This part joins a robot's gripper beam to the turning hub above it. It must come off and go back without being set up again. Ten a year, one per machine.

Datum: the hub's axis, with x square to the beam.
- Hub, above: face 238 mm across, with a spigot of 99.96 mm, 8 mm long. Eight M12 threads lie on a 210 mm circle, at 25° and 50° either side of +x and -x. A 12 mm dowel at x = 105 stands out 11 mm. Twelve screw heads, 13 mm across and 8 mm high, stand on a 139 mm circle.
- Beam, below: 88.9 mm square steel tube, joined for good.
- A stop lug, 31.75 mm square, stands on top at radius 165, over the beam.

It carries 2.7 kN, 1.44 kN·m of tilt along the beam and 368 N·m of turning.

Welding the beam on pulls any plate out of flat, so the faces that locate must be cut afterwards. I take a 15.88 mm S235 disc, weld it up, then mill a seat 244 mm across and 1.5 mm deep, the 100 mm pilot bore and the dowel slot in one set-up. Four 9 mm holes on a 330 mm circle hold it to the mill.

The bore centres the part. The dowel only sets its angle, so its 12.03 mm slot is 3 mm longer than wide along the radius, and the two don't fight.

The outside is 390 mm: the stop lug's corners reach radius 182, which leaves 13 mm for its weld. Twelve 15 mm holes clear the hub's screw heads, which end inside the remaining 14.4 mm. The M12 screws pass through 13.5 mm holes beside the beam. Tilt pulls the outermost with 1.44 kN·m x 80 ÷ 33,800 mm² = 3.4 kN, little for an M12.

The part in CadQuery (millimetres):

```python
"""Gripper flange. Seat, pilot bore and dowel slot are cut in one set-up after welding; the pilot centres it and the dowel only clocks it.

It is drawn upside down: z points down from the top face, so the hub's seat is cut in at z = 0 and the beam joins the far face.
"""

import math
import cadquery as cq

SIDES = (-1, 1)


def polar(radius, angle):
    return (radius * math.cos(math.radians(angle)), radius * math.sin(math.radians(angle)))


def ring(diameter, count, start=0):
    return [polar(diameter / 2, start + 360 * k / count) for k in range(count)]


T16 = 15.88
CLEAR = {4: 4.5, 5: 5.5, 6: 6.6, 8: 9, 10: 11, 12: 13.5, 16: 17.5, 20: 22}
DOWEL_SLIP = 12.03
LEAD_IN = 0.5
FACED = 1.5
EDGE_BREAK = 0.5  # ground off the open cut edges of pieces too large to tumble
FLANGE_D = 390
INNER_SCREWS = ring(139, 12)
HUB_PILOT = 100
HUB_SCREWS = [polar(105, turn + side * angle) for turn in (0, 180) for side in SIDES for angle in (25, 50)]
HUB_DOWEL = (105, 0)
DOWEL_SLOT = 3
FLANGE_TIES = ring(330, 4, 45)
FLANGE_SEAT_D = 244


part = (
    cq.Workplane("XY")
    .circle(FLANGE_D / 2)
    .extrude(T16)
    .edges("%CIRCLE")
    .chamfer(EDGE_BREAK)
)

# seat and pilot bore, with a lead-in where the pilot meets the seat
part = (
    part.pushPoints([(0, 0)])
    .circle(FLANGE_SEAT_D / 2)
    .cutBlind(FACED)
    .pushPoints([(0, 0)])
    .circle(HUB_PILOT / 2)
    .cutBlind(T16)
)
part = part.faces("|Z").faces(">Z[1]").edges(cq.selectors.RadiusNthSelector(0)).chamfer(LEAD_IN)

part = (
    part.pushPoints([HUB_DOWEL])
    .slot2D(DOWEL_SLOT + DOWEL_SLIP, DOWEL_SLIP)
    .cutBlind(T16)
    .pushPoints(INNER_SCREWS)
    .circle(15 / 2)  # room for the heads of the hub's screws
    .cutBlind(T16)
    .pushPoints(HUB_SCREWS)
    .circle(CLEAR[12] / 2)
    .cutBlind(T16)
    .pushPoints(FLANGE_TIES)
    .circle(CLEAR[8] / 2)  # hold it on the mill
    .cutBlind(T16)
)

result = part
```
